- Swings a drone's landing leg up by 65° and holds it in a landing. Datum: its hinge; x outboard, z up, leg down.
- Hinge: a 6 mm pin, fixed in this part, between bush flanges 14.2 mm apart.
- Drive: a nut on a screw along x at z = 19, at x = 9 with the leg down and -14.2 with it up. Its body is 10 mm across and 7 wide. On each side a shoe with flats 10.5 apart turns freely on it.
- A fixed bar lies above the screw, between z = 26 and a plate at z = 32; the drive end must pass it. The bar is 7 mm wide from x = -15.5 to 11.5, and 16 beyond.
- Down stop: a fixed face at z = 4, facing down, from x = -58 to -27.
- Leg: its metal knee lies flat on this part's inboard side, on a plane through (14, -30) that leans 35° outward going down. Two M3 screws come from the knee, 13.5 and 35 down that plane and 1.5 off the middle toward +y. Outboard of the plane, the leg's socket has room for this part 8.15 mm thick, 14.3 wide and 47 deep.
- Landing: 147 N up and 37 N outward at (175, -362).
- 80 a year.

The landing makes 39 N m about the hinge, and the nut stands only 19 mm from it along the slot, so the fork takes 2.1 kN. That calls for 7075, milled from one piece 14 mm thick.

The nut's two positions and the 65° swing fix the slot: 40° from the screw with the leg down, 8.8 mm off the hinge. It is 10.56 mm wide for the shoes and open at its end. A 7.6 mm gap splits the fork, so that it straddles nut, screw and bar.

A tail reaches inboard under the stop. The screw draws it tight, which takes the play out of the lowered leg.

The tang for the leg is 8 x 14 mm. Its weakest section is at the upper screw hole: 34 N m on 11 x 8² / 6 = 117 mm³ gives 290 MPa, against about 500 at yield. The screw holes lie 1.5 mm off the middle, so a leg turned round takes no screws.

CAD program (FreeCAD, mm):

```python
"""Lever. Fork, tail, hub and tang in one outline.

Drawn flat about the hinge: x outboard, y up (the brief's z). The thickness, z = 0 to 14 here, is y = 7 to -7 in the brief.
"""

import math
import FreeCAD as App
import Part
from FreeCAD import Vector

DOWEL_FIT = 0.02  # the seat of an m6 dowel is reamed so much under size
LEG_SWING, SCREW_Z, NUT_DOWN = 65, 19, 9
LOCK_LEAN = 40  # of the lever's slot, leg down: a landing bears on the nut 19 mm from the pivot, 2.1 kN at 3 g with drift
PIN_D = 6
LEVER_T = 14
FOOT_Z = (4, 12)
FORK_OUTLINE = [(24.5, 0), (24.5, 16.5), (9, 19)]  # along and across the lever's slot
FORK_SLOT_AT, FORK_SLOT_W, FORK_GAP, MILL_R = 14.4, 10.56, 7.6, 2.2  # the slot is open, and has its round end here
LEVER_TAIL = [(-13, FOOT_Z[0]), (-32, FOOT_Z[0]), (-32, 0.5), (-7, -4)]  # down stop: the screw draws it tight under the fixed stop, which takes all play out of the lock
GAP_D, GAP_FLOOR, GAP_CUTS = 50, 11.5, [(0, (-12, 20)), (-LEG_SWING, (-22, 4))]  # room for screw and nut, leg down and up: turn, from and to
TANG_AT, TANG_LEAN, TANG_W, TANG_L, SHOULDER_W, LEG_SCREW_AT = (14, -30), 35, 8, 46, 10, (13.5, 35)  # the tang fills the outer half of the leg's socket, and the knee the inner
LEG_SCREW_Y = 1.5  # off the middle, so that a leg turned round takes no screw
LEVER_HEEL, LEVER_HORN = [(-7, -29), (2, -31)], [(18, -14), (14.5, -15), (14.5, -21.5), (8, -21.5), (6.5, -8)]
FORK_OFFSET = SCREW_Z * math.cos(math.radians(LOCK_LEAN)) - NUT_DOWN * math.sin(math.radians(LOCK_LEAN))  # pivot to the middle of the lever's slot
Z = Vector(0, 0, 1)
FORK = App.Rotation(Z, LOCK_LEAN)  # in the lever's outline, x along its slot


def tang_point(along, outward):
    lean = math.radians(TANG_LEAN)
    return (TANG_AT[0] + along * math.sin(lean) + outward * math.cos(lean), TANG_AT[1] - along * math.cos(lean) + outward * math.sin(lean))


def corner(solid, *spots):
    """The upright edges of the outline at these spots."""
    middles = [Vector(x, y, LEVER_T / 2) for x, y in spots]
    return [e for e in solid.Edges if any(e.CenterOfMass.distanceToPoint(m) < 0.01 for m in middles)]


def slot(centres, width, height):
    """A slot along x, its middle at the origin, up from z = 0."""
    a, r = centres / 2, width / 2
    wire = Part.Wire([
        Part.LineSegment(Vector(-a, -r, 0), Vector(a, -r, 0)).toShape(),
        Part.Arc(Vector(a, -r, 0), Vector(a + r, 0, 0), Vector(a, r, 0)).toShape(),
        Part.LineSegment(Vector(a, r, 0), Vector(-a, r, 0)).toShape(),
        Part.Arc(Vector(-a, r, 0), Vector(-a - r, 0, 0), Vector(-a, -r, 0)).toShape(),
    ])
    return Part.Face(wire).extrude(Vector(0, 0, height))


fork = [tuple(FORK.multVec(Vector(x, y, 0)))[:2] for x, y in FORK_OUTLINE]
tang = [tang_point(0, -SHOULDER_W), tang_point(0, 0), tang_point(TANG_L, 0), tang_point(TANG_L, TANG_W), tang_point(0, TANG_W)]

outline = [Vector(x, y, 0) for x, y in [*fork, *LEVER_TAIL, *LEVER_HEEL, *tang, *LEVER_HORN]]
lever = Part.Face(Part.makePolygon(outline + outline[:1])).extrude(Vector(0, 0, LEVER_T))
lever = lever.makeFillet(MILL_R, corner(lever, fork[0], fork[2], LEVER_TAIL[0], LEVER_TAIL[3], *LEVER_HEEL, tang[1], *LEVER_HORN[2:]))
lever = lever.makeChamfer(1, corner(lever, fork[1], *LEVER_TAIL[1:3], tang[2], tang[3]))

fork_slot = slot(2 * (FORK_OUTLINE[0][0] - FORK_SLOT_AT), FORK_SLOT_W, LEVER_T)
fork_slot = fork_slot.translated(Vector(FORK_OUTLINE[0][0], FORK_OFFSET, 0)).rotated(Vector(0, 0, 0), Z, LOCK_LEAN)
lever = lever.cut(fork_slot)
lever = lever.cut(Part.makeCylinder((PIN_D - DOWEL_FIT) / 2, LEVER_T + 2, Vector(0, 0, -1)))

for turn, (start, end) in GAP_CUTS:
    gap = slot(end - start, GAP_D, FORK_GAP)
    gap = gap.translated(Vector((start + end) / 2, GAP_FLOOR + GAP_D / 2, (LEVER_T - FORK_GAP) / 2))
    lever = lever.cut(gap.rotated(Vector(0, 0, 0), Z, turn))

outward = App.Rotation(Z, TANG_LEAN).multVec(Vector(1, 0, 0))
for along in LEG_SCREW_AT:
    lever = lever.cut(Part.makeCylinder(3 / 2, TANG_W + 1, Vector(*tang_point(along, 0), LEVER_T / 2 - LEG_SCREW_Y), outward))

result = lever.removeSplitter()
Part.show(result)
```
